- Check valve on top of a pool cleaner's inlet: water and leaves come up through it, and dirt must not fall back when the pump stops.
- Datum: the middle of a row of three 4 mm holes, 60 mm apart, in a flat plastic seat 2 mm thick.
- The opening is 152 mm wide and runs from 7 to 32 mm behind the row.
- The seat reaches 83 mm to each side, 6 mm ahead of the row and 36 mm behind it.
- Flow from below: 300 L/min, which should open the valve by itself.
- Shut, it carries 140 mm of water when the robot is lifted out.
- Chlorine, salt, sand; rinsed with a hose and replaced by hand.
- One per robot, 20,000 a year.

A sheet of silicone can be seal, hinge and fastener in one pressing. It is 1.2 mm thick, so the flow bends it up along its front edge with no pin to clog.

Shut, 140 mm of water presses with 1.4 kPa, or about 5 N over the 152 x 25 mm opening. A bare sheet would sag into it. Fourteen ribs, 2 mm thick and 5 mm high at 12 mm pitch, therefore run from front to rear: twelve bridge the opening, and the outer two lie over the seat beside it; the sag is estimated at 0.5 mm. They start 4.5 mm behind the holes, so the strip before them stays thin and acts as the hinge.

The sheet is 162 x 41 mm. It overlaps the opening by 5 mm at each side and 3.5 mm at the rear, and stays on the seat. Three studs of 3.9 mm pull through the holes and hold with barbs 5.3 mm across, so it changes without tools. The barbs strip out of the mould, as silicone gives.

CAD program (build123d, mm):

```python
"""Inlet flap. The check valve on the inlet: the flow lifts its rear edge. Ribs bridge the opening, and sag 0.5 under a hull full of water. z = 0 is its seat, y = 0 its row of studs."""

import math
from build123d import *

DRAFT = 1
INLET_WIDE = 160
INLET_Y = (187, 223)
FILTER_WALL = 2
FLAP_STUDS, FLAP_THICK, FLAP_RIBS = (-60, 0, 60), 1.2, (14, 12, 2, 5)  # count, pitch, thickness and height of the ribs


def lean(height, degrees=DRAFT):
    return abs(height) * math.tan(math.radians(degrees))


def half_section(*points):
    """A sketch through (radius, z) points, to be revolved about z."""
    return Face(Wire.make_polygon([(r, 0, z) for r, z in points]))


def ruled(*wires):
    return Solid.make_loft(list(wires), ruled=True)


def blended(loop, inset=0, place=lambda u, v: (u, v, 0)):
    """A closed outline through (u, v, blend) corners in anticlockwise order, each rounded over its blend."""
    ways = [(Vector(b[:2]) - Vector(a[:2])).normalized() for a, b in zip(loop, loop[1:] + loop[:1])]
    bends = []
    for (u, v, blend), into, out in zip(loop, ways[-1:] + ways, ways):
        mitre = inset / (1 + into.dot(out))
        tip = Vector(u, v) + Vector(0, 0, 1).cross(into + out) * mitre
        blend = blend and max(blend - mitre * into.cross(out).Z, 0.4)
        bends.append([Vector(place(p.X, p.Y)) for p in (tip - into * blend, tip, tip + out * blend)])
    edges = []
    for bend, following in zip(bends, bends[1:] + bends[:1]):
        if bend[0] != bend[2]:
            edges.append(Edge.make_bezier(*bend))
        edges.append(Edge.make_line(bend[2], following[0]))
    return Wire(edges)


def block(x0, x1, y0, y1, z0, z1, blend=0, degrees=DRAFT):
    """A block with blended corners, of that size at z0, which narrows toward z1; negative degrees widen it."""
    (x0, x1), (y0, y1) = sorted((x0, x1)), sorted((y0, y1))
    loop = [(x1, y0, blend), (x1, y1, blend), (x0, y1, blend), (x0, y0, blend)]
    return ruled(*[blended(loop, lean(z - z0, degrees), lambda x, y: (x, y, z)) for z in (z0, z1)])


def stud(d, grip):
    """A rubber stud that is pulled through a wall of that thickness, toward +z."""
    return Solid.revolve(half_section((0, 0), (d / 2, 0), (d / 2, grip), (d / 2 + 0.7, grip), (d / 2 + 0.7, grip + 0.5), (d / 2 - 0.7, grip + 3.5), (0, grip + 3.5)), 360, Axis.Z)


long, (count, pitch, thick, high) = INLET_Y[1] - INLET_Y[0], FLAP_RIBS
with BuildPart() as flap:
    with BuildSketch():
        with Locations((0, long / 2 - 3)):
            RectangleRounded(INLET_WIDE + 2, long + 5, 3)
    extrude(amount=FLAP_THICK)
    with GridLocations(pitch, 0, count, 1):
        add(block(-thick / 2, thick / 2, 4.5, long - 1.2, FLAP_THICK / 2, FLAP_THICK + high))
    add([Pos(x, 0) * Rot(180, 0, 0) * stud(3.9, FILTER_WALL) for x in FLAP_STUDS])

result = flap.part
```
